Job: take the pull of a drive rope behind the heel and share it between two levers. Datum is the middle of the bar's underside, y across the leg, z up, in mm.

The levers lie at y ±67.5. Each has a seat across it, 10.05 wide and 2 deep, and a 4.3 hole for an M4 bolt. The rope ends in a loop of 2 mm braided cord, 14.5 wide, which pulls at y 0 about 17 above the underside. It pulls with up to 876 N in normal use and leans from 17 degrees forward to 34 degrees rearward as the ankle moves. If the drive runs away or the rope's conduit is caught, the pull can rise until the loop parts at 2000 N, and the bar must not yield before that. The cord must not chafe.

A strain gauge bridge, 8 x 14, is bonded to the underside at y 27 and needs a flat, well-strained face. Near the end of travel the top pushes the 3 mm plunger of a limit switch, at y 17, and then meets a stop at y 9.5 to 13.5. Both need a flat face. Keep within 80 either side of the middle. It sees a million pulls, and we build 40 a year.

With the pull in the middle and supports at both ends, bending peaks under the rope, so the bar rises from 7 mm at its ends to 17 at the centre. It is 10 mm wide to sit in the levers' seats, which keep it from swivelling.

The leaning rope also bends it fore and aft, so I leave it solid and mill it from 7075-T6. The eye's hole is a notch in the most loaded place. A belly 4 mm deep leaves 18.75 mm of metal below it, and at the full 34 degrees the nominal stress is about 100 MPa. The local peak at the hole is higher and has to be tested. At the 2000 N where the loop parts, the nominal stress is about 230 MPa, against a yield of about 500, so the test must include that pull too.

The hole is 4.5 mm with mouths rounded to 3 mm, and the eye's crown is rounded too, so the cord rocks on no edge. The belly ends within 20 mm of the middle, which leaves the gauge a flat face at about 45 MPa.

CAD program (FreeCAD, mm):

```python
"""Crossbar. Takes the rope in its eye and shares the pull between both levers. It is solid, since the rope leans on it and bends it fore and aft as well.
Drawn with x across the leg, y up and z to the rear. The origin is level with the flat underside at the levers; the belly hangs below it."""

import math

import FreeCAD as App
import Part
from FreeCAD import Vector

CLEAR = {1.6: 2, 2: 2.4, 2.5: 2.9, 3: 3.4, 4: 4.3, 5: 5.3, 6: 6.6, 8: 9, 10: 11}
SIDE = 67.5  # from the middle of the bar to the middle of each lever
EYE_D = 4.5
LINK_EYE_R, LINK_MOUTH_R, LINK_CROWN_R = 7, 3, 1.5  # the crossbar's eye is rounded wherever the loop rocks on it
CROSSBAR_W = 10
CROSSBAR_H = 17
CROSSBAR_END_H = 7
CROSSBAR_CROWN, CROSSBAR_FOOT, CROSSBAR_HALF = 19, 58, 74
BELLY, BELLY_FLAT, BELLY_END = 4, 5, 18  # deeper under the eye, whose hole is a notch in the bar's most loaded edge


def outline(corners):
    """A closed outline through corners, each given with its radius."""
    rounds = []
    for i, (corner, radius) in enumerate(corners):
        before = (corners[i - 1][0] - corner).normalize()
        after = (corners[(i + 1) % len(corners)][0] - corner).normalize()
        half_angle = before.getAngle(after) / 2
        setback = radius / math.tan(half_angle)
        middle = corner + (before + after).normalize() * (radius / math.sin(half_angle) - radius)
        rounds.append((corner + before * setback, middle, corner + after * setback))
    edges = []
    for i, (start, middle, end) in enumerate(rounds):
        edges.append(Part.LineSegment(rounds[i - 1][2], start).toShape())
        if corners[i][1]:
            edges.append(Part.Arc(start, middle, end).toShape())
    return Part.Face(Part.Wire(edges))


def rims(shape, diameter):
    """The round edges of a bore."""
    return [e for e in shape.Edges if isinstance(e.Curve, Part.Circle) and len(e.Vertexes) == 1 and abs(2 * e.Curve.Radius - diameter) < 1e-6]


def crossbar_outline():
    half = [((BELLY_FLAT, -BELLY), 10), ((BELLY_END, 0), 10), ((CROSSBAR_HALF, 0), 0), ((CROSSBAR_HALF, CROSSBAR_END_H), 2), ((CROSSBAR_FOOT, CROSSBAR_END_H), 10),
            ((CROSSBAR_CROWN, CROSSBAR_H), 6)]
    corners = half + [((-x, y), radius) for (x, y), radius in reversed(half)]
    return outline([(Vector(x, y, -CROSSBAR_W / 2), radius) for (x, y), radius in corners])


bar = crossbar_outline().extrude(Vector(0, 0, CROSSBAR_W))
eye = Part.makeCylinder(LINK_EYE_R, CROSSBAR_W, Vector(0, CROSSBAR_H, -CROSSBAR_W / 2))
bar = bar.fuse(eye).removeSplitter()
necks = [Vector(x, CROSSBAR_H, 0) for x in (-LINK_EYE_R, LINK_EYE_R)]
bar = bar.makeFillet(3.2, [e for e in bar.Edges if any(e.CenterOfMass.distanceToPoint(p) < 1e-3 for p in necks)])

bar = bar.cut(Part.makeCylinder(EYE_D / 2, CROSSBAR_W + 2, Vector(0, CROSSBAR_H, -CROSSBAR_W / 2 - 1)))
bar = bar.makeFillet(LINK_MOUTH_R, rims(bar, EYE_D))

top = CROSSBAR_H + LINK_EYE_R
section = outline([(Vector(-CROSSBAR_HALF, y, z), LINK_CROWN_R) for y, z in (
    (-top, -CROSSBAR_W / 2), (top, -CROSSBAR_W / 2), (top, CROSSBAR_W / 2), (-top, CROSSBAR_W / 2))])
bar = bar.common(section.extrude(Vector(2 * CROSSBAR_HALF, 0, 0))).removeSplitter()

for x in (-SIDE, SIDE):
    bar = bar.cut(Part.makeCylinder(CLEAR[4] / 2, CROSSBAR_END_H + 2, Vector(x, -1, 0), Vector(0, 1, 0)))

result = bar
Part.show(result)
```
